Once a valve's pressure has been set, its M12 × 0.75 adjusting screw must be locked against the cap below it at 8 N m. The cap's top is 24.6 mm across, with a 12 mm thread in the middle and four 3 mm spanner holes on a 17 mm circle, which should be covered against dirt and meddling. Depending on the setting, the screw's full thread ends between 5.7 and 11 mm above the cap. Its serrated end above that must stay free for fingers and a key. The valve stands outdoors, and 5,000 are needed a year.

Covering the spanner holes sets the width. They reach out to a 20 mm circle, so I use 20 mm hexagon bar; its bearing face is 19.6 mm across, which leaves only a sliver at the chamfer. The corners are turned to 22.2 mm and stay inside the cap's edge.

Tightening to 8 N m gives about 5 kN. At the highest setting the screw fills only 5.5 mm of the nut, about seven turns, and the thread's shear is near 50 MPa. Free-cutting steel carries that and turns quickly. Zinc plating protects it outdoors.

The hexagon is 4.1 mm high. Above it a plain 14.6 mm boss brings the length to 10.1 mm and shields the screw's thread; only at the lowest settings does a little thread show. The bearing face is cut square to the thread, so locking does not tilt the screw.

The part in CadQuery (millimetres):

```python
"""Lock nut."""

import cadquery as cq

EDGE = 0.2
ADJUST_THREAD = 12
THREAD_MOUTH = ADJUST_THREAD + 2 * EDGE
NUT_AF, NUT_CORNERS, NUT_HEX_TOP, NUT_CHAMFER = 20, 22.2, 4.1, 0.5
BOSS_D, NUT_L = 14.6, 10.1
NUT_FRONT = [(NUT_AF - 2 * EDGE, 0), (NUT_CORNERS, NUT_CHAMFER)]
NUT_REAR = [(NUT_CORNERS, NUT_HEX_TOP - NUT_CHAMFER), (NUT_AF - 2 * EDGE, NUT_HEX_TOP), (BOSS_D, NUT_HEX_TOP), (BOSS_D, NUT_L - EDGE), (BOSS_D - 2 * EDGE, NUT_L)]
NUT_BORE = [(THREAD_MOUTH, 0), (ADJUST_THREAD, EDGE), (ADJUST_THREAD, NUT_L - EDGE), (THREAD_MOUTH, NUT_L)]


def outline(corners):
    return cq.Workplane("XZ").polyline([(d / 2, z) for d, z in corners]).close()


hexagon = (
    cq.Workplane("XY")
    .polygon(6, NUT_AF, circumscribed=True)
    .extrude(NUT_L)
    .rotate((0, 0, 0), (0, 0, 1), 30)
)

nut = (
    outline(NUT_FRONT + NUT_REAR + NUT_BORE[::-1])
    .revolve(360, (0, 0, 0), (0, 1, 0))
    .intersect(hexagon)
)

result = nut
```
